- Ties the two rear posts of a farm carrier together and holds the upper edge of a cloth front cover.
- The posts' inner faces are 1274 mm apart; it is welded between them.
- Its front must lie flush with the posts' front faces, so that the cloth hangs flat.
- Cover: five press studs with 4.2 x 11 mm self-tapping screws, at the middle and at 225 and 450 mm to each side, on a line 20 mm below its top.
- Load: someone of 80 kg may lean on the middle with their whole weight.
- Outdoors, behind cloth.
- 40 a year.

Mild steel square tube, 40 x 40 x 2, gives a flat front for the cloth and square ends to weld. With 800 N in the middle of 1274 mm, the moment is 255 N m; on 3470 mm³ that makes 73 MPa, so S235 is enough.

The stud line lies 20 mm below the top, which is half the tube's height and puts the holes in the middle of the flat. They are 3.4 mm, so that the 4.2 mm screws cut their own thread. Only the front wall is drilled: the screws end inside the tube. Sawing to 1274 mm and five holes are all the work before welding.

The model, in CadQuery:

```python
"""Front cross tube, drawn along z from one end; its front is toward -x and its top toward +y."""

import cadquery as cq

LIGHT_WALL = 2
SQUARE = 50
UPRIGHT_X = 662
UPRIGHT_IN = UPRIGHT_X - SQUARE / 2
CROSS = 40
PILOT = 3.4
PANEL_STUDS = (-450, -225, 0, 225, 450)
X = cq.Vector(1, 0, 0)
Z = cq.Vector(0, 0, 1)


def box_tube(width, height, wall, length):
    """A hollow section to EN 10219, along z from 0."""
    bore = (
        cq.Workplane("XY")
        .rect(width - 2 * wall, height - 2 * wall)
        .extrude(length)
        .edges("|Z")
        .fillet(wall)
    )
    return (
        cq.Workplane("XY")
        .rect(width, height)
        .extrude(length)
        .edges("|Z")
        .fillet(2 * wall)
        .cut(bore)
    )


def cross_tube(*holes):
    """A cross tube of the rear carrier, with holes (diameter, way, places along it, depth)."""
    tube = box_tube(CROSS, CROSS, LIGHT_WALL, 2 * UPRIGHT_IN)
    for d, way, places, depth in holes:
        side = cq.Plane(origin=way * (CROSS / 2) + Z * UPRIGHT_IN, xDir=Z, normal=way)
        drills = (
            cq.Workplane(side)
            .pushPoints([(x, 0) for x in places])
            .circle(d / 2)
            .extrude(-depth)
        )
        tube = tube.cut(drills)
    return tube


result = cross_tube((PILOT, -X, PANEL_STUDS, 2 * LIGHT_WALL))
```
